- Keeps splashes off a power board inside a vehicle body.
- The board is 96 x 110 mm. It stands on four M3 posts, 6 mm high, on an 86 x 100 mm pattern. Their studs are 6 mm long and screw into a tapped 4 mm shelf, through the case.
- A sheet lid stands on further posts, its underside 31.6 mm above the board's underside.
- Eighteen cables, 2.5 to 4.5 mm thick, leave level on three sides just under the lid. They lie between two turns of foam tape, 6 mm wide and 4.2 mm thick each, to be squeezed to 6 mm together.
- Beside it on the shelf: a plug's edge 64 mm from the board's centre along its long side, and a cable slot's trim 68 mm on the opposite side.
- No load but the foam's pressure.
- 40 a year.

Forty plain boxes a year don't pay for a mould, so the case is printed in PETG, standing on its floor.

The floor is 2 mm. With the 4 mm shelf that uses the posts' 6 mm studs exactly, and the posts clamp the case down without screws of its own. Inside it measures 100 x 114 mm, 2 mm clear of the board all round, with 3 mm walls.

The walls stop 6 mm under the lid. The foam fills that gap and closes round each cable, so there are no holes to thread plugs through, and the board can be wired with the case open.

The tape needs a 6 mm ledge, twice the wall. The wall therefore flares outward by 3 mm over 3 mm of height. At 45° this prints without support. The lip ends 63 mm from the board's centre, inside the neighbours on both sides.

The part in build123d (millimetres):

```python
"""Board case, drawn where it stands in the vehicle: the board's centre is at x = -20, y = -18, its long side runs along y, and the shelf's top is at z = 288."""

from math import atan2, tan
from build123d import *

WALL = 3
PILOT = 2
OUTPUT_Z = 22
CAN_FLANGE = 4
KNUCKLE_Z = 240
KNUCKLE_T = 10
STEER_Z = KNUCKLE_Z + KNUCKLE_T - PILOT + OUTPUT_Z
BEAM_Z, BEAM_T = STEER_Z + CAN_FLANGE, 10
CAGE_Z = BEAM_Z + BEAM_T
SHEET = 4
SHELF_Z = CAGE_Z + SHEET
POWER_BOARD, POWER_BOARD_AT, POWER_BOARD_HOLES = (96, 110), (-20, -18), (86, 100)
CASE_ROOM, CASE_FLOOR, CASE_LIP, CASE_SEAL, BOARD_POST, LID_POST = 2, 2, 6, 6, 6, 30  # the board's case: its cables leave sideways through foam under the lid
PCB_T = 1.6
CLEAR = {3: 3.4, 4: 4.5, 5: 5.5, 6: 6.6}


def rounded(corners, inset=0, on=Plane.XY):
    """A face through corners (u, v) or (u, v, radius), moved inward by inset."""
    spots = [Vector(c[0], c[1]) for c in corners]
    sense = 1 if sum(a.cross(b).Z for a, b in zip(spots, spots[1:] + spots[:1])) > 0 else -1
    turns = []
    for k, corner in enumerate(corners):
        a, b = (spots[k] - spots[k - 1]).normalized(), (spots[(k + 1) % len(spots)] - spots[k]).normalized()
        turn = atan2(a.cross(b).Z, a.dot(b))
        tip = spots[k] + Vector(-a.Y - b.Y, a.X + b.X) * (sense * inset / (1 + a.dot(b)))
        radius = corner[2] - inset * sense * (1 if turn > 0 else -1) if len(corner) > 2 else 0
        leg = max(radius, 0) * tan(abs(turn) / 2)
        turns.append((tip - a * leg, a, tip + b * leg))
    edges = []
    for (start, way, end), after in zip(turns, turns[1:] + turns[:1]):
        if (end - start).length > 1e-6:
            edges.append(Edge.make_tangent_arc(start, way, end))
        if (after[0] - end).length > 1e-6:
            edges.append(Edge.make_line(end, after[0]))
    face = Face(Wire(edges))
    return on.from_local_coords(face if face.normal_at().Z > 0 else -face)


def rod(d, start, way, length):
    return Solid.make_cylinder(d / 2, length, Plane(origin=start, z_dir=way))


def grid_of(a, b, at=(0, 0)):
    return [(at[0] + sa * a / 2, at[1] + sb * b / 2) for sa in (-1, 1) for sb in (-1, 1)]


def holes(d, spots, z0, z1):
    return [rod(d, (x, y, min(z0, z1)), (0, 0, 1), abs(z1 - z0)) for x, y in spots]


POWER_BOARD_SCREWS = grid_of(*POWER_BOARD_HOLES, POWER_BOARD_AT)
BOARD_Z = SHELF_Z + CASE_FLOOR + BOARD_POST
LID_Z = BOARD_Z + PCB_T + LID_POST
CASE_TOP = LID_Z - CASE_SEAL


def case_plan(grow, z):
    """The room round the power board, grown."""
    (x0, y0), _, _, (x1, y1) = grid_of(*(side + 2 * CASE_ROOM for side in POWER_BOARD), POWER_BOARD_AT)
    return rounded([(x0, y0, 3), (x1, y0, 3), (x1, y1, 3), (x0, y1, 3)], -grow, Plane.XY.offset(z))


flare = CASE_TOP - 2 - (CASE_LIP - WALL)
with BuildPart() as case:
    extrude(case_plan(WALL, SHELF_Z), flare - SHELF_Z)
    loft([case_plan(WALL, flare), case_plan(CASE_LIP, CASE_TOP - 2)])
    extrude(case_plan(CASE_LIP, CASE_TOP - 2), 2)
    extrude(case_plan(0, SHELF_Z + CASE_FLOOR), CASE_TOP - SHELF_Z, mode=Mode.SUBTRACT)
    add(holes(CLEAR[3], POWER_BOARD_SCREWS, SHELF_Z, SHELF_Z + CASE_FLOOR), mode=Mode.SUBTRACT)

result = case.part
```
